Two long ribs stand on the 8 mm floor plate of a carrying robot, with 416 mm between their inner faces. Please design the member that ties them, used once near the front and once near the rear.

Take the middle of the floor plate's top as datum. At the rear, a battery tray lies across the member 35 mm above the plate. Two power cores of 9 mm pass through it there, their centres 66 and 78 mm left of the middle and up to 13 mm above the plate. Two castors behind it push up with about 1 kN each, 180 mm either side of the middle, and try to bend the plate. The member may take up to 10 mm along the robot. The place is dry but dusty. One drawing should serve both positions; 1,000 pieces a year.

A strip on edge gives the floor plate the most stiffness for its weight, so this is a flat laser-cut piece of S355, 416 mm long, 35 high and 8 thick. It fills the gap between the long ribs and ends level with the tray, which it helps to carry.

The cores need a way through at the foot. A notch 48 mm wide and 21 high, from 36 to 84 mm off the middle, takes both with 1.5 mm to spare at the side. It leaves 14 mm of steel above, and the floor plate closes the section below. R10 corners keep the notch from starting a crack.

The same notch on the other side makes the piece symmetrical. It can then be welded in either way round, at either end, and nobody has to check its hand. It has no bends and no threads.

The part in FreeCAD (millimetres):

```python
"""Cross rib, drawn lying flat: x runs across the robot from the middle, y up from the floor plate's top, z along the robot."""

import FreeCAD as App
import Part
from FreeCAD import Vector

FRONT = -1
REAR = 1
ENDS = (FRONT, REAR)
CLEARANCE = 20
BASE_T = 8
BASE_Z = CLEARANCE + BASE_T
RIB_T = 8
RIB_Y = 208
RIB_Z = 63
RIB_NOTCH_Y = 60
RIB_NOTCH = (48, 21)


def pair(at, pitch, along_y=False):
    return [(at[0], at[1] + s * pitch / 2) if along_y else (at[0] + s * pitch / 2, at[1]) for s in ENDS]


rib = Part.makeBox(2 * RIB_Y, RIB_Z - BASE_Z, RIB_T, Vector(-RIB_Y, 0, 0))

# cable ways
notch = Part.makeBox(RIB_NOTCH[0], 2 * RIB_NOTCH[1], RIB_T, Vector(-RIB_NOTCH[0] / 2, -RIB_NOTCH[1], 0))
notch = notch.makeFillet(10, [e for e in notch.Edges if e.BoundBox.ZLength > RIB_T / 2])
for x, y in pair((0, 0), 2 * RIB_NOTCH_Y):
    rib = rib.cut(notch.translated(Vector(x, y, 0)))

result = rib.removeSplitter()
Part.show(result)
```
